- Levels a rowing machine: turned by finger, it raises or lowers one rear foot by up to 10 mm.
- A vertical M8 stem, fixed to a floor pad that cannot turn, passes through its centre. A standard M8 steel nut, 13 mm across flats and 6.8 mm high, runs on the stem; this part must turn the nut and take its upward thrust.
- It sits in a chamber open at the end of the foot: 34 wide x 11 high at the opening, 33.4 x 10.4 at the back, 30.5 mm deep. The stem's axis is 13 mm in from the opening.
- The chamber's roof takes the thrust, about 800 N with a heavy user at the rear.
- Must be reachable by a finger from outside.
- 6,000 pieces a year.

The wheel rubs on the chamber's roof under load, so I choose acetal, which slides well and is stiff. It is moulded.

The overall diameter is 32 mm. With the axis 13 mm from the opening, the rim stands 3 mm out of the foot, where a finger finds it, and still clears the back by 1.5 mm. Twenty-four small round ribs give grip. At 10 mm high it has about 0.2 mm above and below at the tightest place.

The nut presses into a hexagon open at the bottom, 12.96 mm across flats and 6.8 mm deep. Thrust comes from below, so it pushes the nut against the 3.2 mm web above it and never out of its seat. The nut's face is chamfered to a ring that may be only 11.6 mm across; less the stem's hole that leaves 48 mm², on which 800 N is about 17 MPa, roughly a quarter of acetal's yield stress. The stem passes through an 8.6 mm hole.

A ring groove 7 mm deep between nut and rim keeps the walls near 2 to 3 mm, so the top does not sink.

The part in FreeCAD (millimetres):

```python
"""Thumbwheel."""

from math import cos, radians, sin, tan

import FreeCAD as App
import Part
from FreeCAD import Vector

DRAFT = 0.6
THUMB_D = 32
THUMB_H = 10


def post(d, height, taper=DRAFT):
    """A drafted pin that narrows from z = 0 to z = height."""
    return Part.makeCone(d / 2, d / 2 - height * tan(radians(taper)), height)


# the seam of each pin faces the axis, inside the wheel
pin = post(2, THUMB_H).translated(Vector(-(THUMB_D / 2 - 1), 0, 0))
pins = [pin.rotated(Vector(0, 0, 0), Vector(0, 0, 1), i * 360 / 24) for i in range(24)]

groove = Part.makeCone(13, 12.8, 7).cut(Part.makeCone(9.8, 10, 7))

# an M8 nut, 13 across flats
nut_r = 6.48 / cos(radians(30))
corners = [
    Vector(nut_r * cos(radians(60 * i)), nut_r * sin(radians(60 * i)), 0)
    for i in range(6)
]
nut = Part.Face(Part.makePolygon(corners + corners[:1])).extrude(Vector(0, 0, 6.8))
bore = Part.makeCylinder(4.3, THUMB_H)

result = (
    post(THUMB_D - 1.6, THUMB_H)
    .fuse(pins)
    .cut(groove)
    .cut(nut)
    .cut(bore)
    .removeSplitter()
)
Part.show(result)
```
